Insulation is needed between the coils and the iron core of a small linear motor, fed from a 230 V drive. The core is 40 mm long through the stack and has straight slots, 7.5 wide and 23 deep, open at the mouth. One leg of a coil, 6.5 wide, lies in each slot, from 2 to 22.5 below the mouth. It stands 0.4 from one wall and 0.6 from the other. The coil's eye is 42 long, and the ends of the teeth have insulation of their own.

The part goes in before the coil, which is pushed in from the mouth, and everything is then cast in epoxy. The winding is tripped at 120 °C. There are 12 slots in a motor, so 7,200 a year.

The narrowest space, 0.4 between coil and wall, sets the thickness. Paper of 0.25 leaves 0.15 there for the coil to slide and for resin to follow. At the bottom of the slot 0.25 is left.

Aramid paper stands well over 120 °C, and this thickness withstands kilovolts, far above what a 230 V drive puts on the winding.

The liner is a plain U, 7.5 wide outside and 23 deep, which covers both walls and the bottom. Its mouth is open to let the coil in. At 41 long it stands 0.5 proud of the stack at each end, so the coil can't touch the sharp corner of the slot, yet it stays inside the 42 eye. A steel-rule die cuts the rectangle, and a hot form folds it.

The model, in OpenSCAD:

```openscad
// Slot liner, drawn mouth down: the mouth is at z = 0, the slot's bottom at z = 23.

$fn = 96;

POLE = 15;
SLOTS = 12;
TOOTH = 5;
STACK = 40;
SLOT_DEEP = 23;
SLOT_PITCH = POLE * 10 / SLOTS;
SLOT_W = SLOT_PITCH - TOOTH;
LINER_T = 0.25;
LINER_L = STACK + 1;
eps = 0.01;

// Slot outline standing on the x axis, its two top corners rounded
module profile(w, h, r) {
    hull() {
        translate([-w / 2, 0])
            square([w, h - r]);
        for (side = [-1, 1])
            translate([side * (w / 2 - r), h - r])
                circle(r);
    }
}

module liner() {
    t = LINER_T;
    rotate([90, 0, 0])
        linear_extrude(height = LINER_L, center = true)
            difference() {
                profile(SLOT_W, SLOT_DEEP, 2 * t);
                translate([0, -eps])
                    profile(SLOT_W - 2 * t, SLOT_DEEP - t + eps, t);
            }
}

liner();
```
